- Job: carry a driven wheel of a garden robot, and bring it the gearmotor's torque without loading the gearbox.
- Datum: the gearbox's face, z 0, outward positive, in mm.
- Gearbox: a boss 20 across ends at z 2.5. The 8 mm shaft ends at z 20 and has a 2 × 2 × 14 parallel key, centred at z 12.
- Bearings, 15 × 28 × 7: z 7 to 14 and z 23 to 30. A retaining ring for a 15 mm shaft follows.
- Lip seal on 15 mm: z 33 to 40.
- Wheel hub: z 41.5 to 53.5, with a 12.12 bore and two flats 9.12 apart, held by an M5 screw from outside.
- Torque: 2 N m, peak 4 N m. Wheel load: 67 N at z 40, and 30 N sideways at a radius of 102.
- Wet grass and fertiliser outside the seal.
- 40,000 a year, two per machine.

The axle slides over the gearbox's shaft like a sleeve and runs in its own bearings. All its diameters share one axis, so it is turned from bar. Stainless 303 resists the wet and cuts freely.

A collar, 18 across, starts at z 5, clear of the gearbox's boss, and backs the inner bearing. The seats are 15.01 for a light press fit. A 14.3 mm groove takes the retaining ring.

The socket is blind, so the broached keyway needs somewhere to end. A relief groove, 10.4 × 2, lies at the bottom and leaves 2.3 mm of wall. At peak torque the key presses with 4,000 / 4 / (0.8 × 12), about 100 MPa.

Beyond the seal the axle steps down to 12 mm with two milled flats 9 apart. This section is the weakest: 30 N × 102 mm gives about 25 MPa. It ends at z 53, short of the hub's face, so the screw clamps the hub to the shoulder.

CAD program (CadQuery, mm):

```python
"""Axle."""

import math
import cadquery as cq

UP = 1
DOWN = -1
SIDES = (1, -1)
GEAR_SHAFT = 8
GEAR_SHAFT_L = 20
AXLE_KEY = (2, 14, 1.2, 1, 12)
AXLE_D, AXLE_COLLAR, AXLE_SEAT_D, AXLE_FLATS, AXLE_START, AXLE_SHOULDER, AXLE_END = 15.01, 18, 12, 9, 5, 41.5, 53  # bearing seats 15 k6
AXLE_THREAD, CIRCLIP_GROOVE = 13, (14.3, 1.1)  # DIN 471
KEYWAY_RELIEF = (10.4, 2)  # diameter and width of the groove that the axle's blind keyway runs out into
BEARINGS_AT = (7, 23)
CIRCLIP_AT = 30.1


def tan(degrees):
    return math.tan(math.radians(degrees))


def turned(profile):
    """A solid of revolution about z from its corners (r, z)."""
    return cq.Workplane("XZ").polyline(profile).close().revolve(360, (0, 0, 0), (0, 1, 0))


def groove(d, width, level):
    return cq.Workplane("XY", origin=(0, 0, level)).circle(d).circle(d / 2).extrude(width)


def keyway(key, start, end):
    """Its place in a hub on an 8 mm shaft, at +x."""
    return (
        cq.Workplane("XY", origin=(0, 0, start))
        .box(GEAR_SHAFT / 2 + key[3], key[0], end - start, centered=(False, True, False))
    )


AXLE_SOCKET = GEAR_SHAFT_L - AXLE_START + 1.5
AXLE_PROFILE = [(AXLE_COLLAR / 2 - 0.4, AXLE_START), (AXLE_COLLAR / 2, AXLE_START + 0.4), (AXLE_COLLAR / 2, BEARINGS_AT[0]), (AXLE_D / 2, BEARINGS_AT[0]), (AXLE_D / 2, AXLE_SHOULDER - 1.2),
                (AXLE_D / 2 - 0.5, AXLE_SHOULDER), (AXLE_SEAT_D / 2, AXLE_SHOULDER), (AXLE_SEAT_D / 2, AXLE_END - 0.6), (AXLE_SEAT_D / 2 - 0.6, AXLE_END)]


def drilled(level, way, d, depth, drill, drill_depth):
    """A reamed or tapped hole, with its countersink and the drill's point below it."""
    profile = [(0, 0), (d / 2 + 0.4, 0), (d / 2, 0.4), (d / 2, depth), (drill / 2, depth), (drill / 2, drill_depth), (0, drill_depth + drill / 2 / tan(70))]
    return turned([(r, level + way * z) for r, z in profile])


flats = (
    cq.Workplane("XY", origin=(0, 0, AXLE_SHOULDER))
    .pushPoints([(s * (AXLE_FLATS / 2 + 5), 0) for s in SIDES])
    .rect(10, 20)
    .extrude(AXLE_END + 1 - AXLE_SHOULDER)
)
relief = (
    cq.Workplane("XY", origin=(0, 0, AXLE_START + AXLE_SOCKET - KEYWAY_RELIEF[1]))
    .circle(KEYWAY_RELIEF[0] / 2)
    .extrude(KEYWAY_RELIEF[1])
)

axle = (
    turned([(0, AXLE_START), *AXLE_PROFILE, (0, AXLE_END)])
    .cut(groove(*CIRCLIP_GROOVE, CIRCLIP_AT))
    .cut(flats)
    .cut(drilled(AXLE_START, UP, GEAR_SHAFT, AXLE_SOCKET, 7.8, AXLE_SOCKET + 1.5))
    .cut(drilled(AXLE_END, DOWN, 5, AXLE_THREAD, 4.2, AXLE_THREAD + 3))
    .cut(relief)
    .cut(keyway(AXLE_KEY, AXLE_START, GEAR_SHAFT_L))
)

result = axle
```
